Four of these on each vacuum lifter carry the outer suction cups; 600 a year. The operator pulls them out for small panes.

Distances run along the arm's axis from where it crosses the frame's upright centreline, 36 mm above the frame's centre for the upper arms and 36 mm below it for the lower ones. The arm slides into a square socket, 42 mm wide inside, from its mouth at 360 mm down to 210 mm. A 12 mm ball-lock pin crosses the socket at 270 mm, parallel to the glass. The cup hangs at 838 mm on a bracket welded to the arm's faces, which need support to about 880 mm.

If half the cups lose vacuum, this cup pulls with up to 1.66 kN square to the glass. The arm must still hold at twice that pull.

A 9 mm hose should run protected to the cup. It enters from the operator's side, beyond welded stops that end at 402 mm, through an oval grommet, and leaves at the tip. Rain and site knocks are normal.

A closed square tube suits this job: it resists bending both ways, cannot turn in its socket and hides the hose. I use 40 × 40 × 3 mm S355, sawn to 672 mm, from 210 to 882 mm. It leaves 2 mm in the socket for coating and guides.

The pin hole is 13 mm through both side walls, 1 mm over the pin, so the arm's stops rather than the pin set its place. For bending square to the glass, this hole lies near the neutral axis.

The hose slot is 32 × 15 mm, centred at 432 mm in the operator's face only. Its length lets the hose enter at a slant. This is the weakest section: 1.66 kN × 415 mm = 690 N·m, over about 3,540 mm³, gives 195 MPa. Twice the pull gives 390 MPa, above the steel's yield of 355 MPa: the slot's edge would yield, though the section as a whole still holds. At the socket's mouth it is 166 MPa.

CAD program (build123d, mm):

```python
"""Extension arm."""

from build123d import *

SOCKET_END = 360
ARM_HOLE = 13
ARM_PIN_T = 270
SOCKET_DEPTH = 150
ARM, ARM_WALL, ARM_R, ARM_START, ARM_END = 40, 3, 5, SOCKET_END - SOCKET_DEPTH, 882
HOSE_SLOT_T, HOSE_SLOT_L, HOSE_SLOT_W = 432, 32, 15  # for a grommet


def box_section(w, h, wall, r):
    with BuildSketch() as s:
        RectangleRounded(w, h, r)
        RectangleRounded(w - 2 * wall, h - 2 * wall, r - wall, mode=Mode.SUBTRACT) if r > wall else Rectangle(w - 2 * wall, h - 2 * wall, mode=Mode.SUBTRACT)
    return s.sketch


with BuildPart() as p:
    extrude(Plane.YZ.offset(ARM_START) * box_section(ARM, ARM, ARM_WALL, ARM_R), amount=ARM_END - ARM_START)
    with Locations((ARM_PIN_T, 0)):
        Cylinder(ARM_HOLE / 2, ARM, rotation=(90, 0, 0), mode=Mode.SUBTRACT)
    with BuildSketch(Plane.XY.offset(ARM / 2)):
        with Locations((HOSE_SLOT_T, 0)):
            SlotOverall(HOSE_SLOT_L, HOSE_SLOT_W)
    extrude(amount=-ARM_WALL, mode=Mode.SUBTRACT)

result = p.part
```
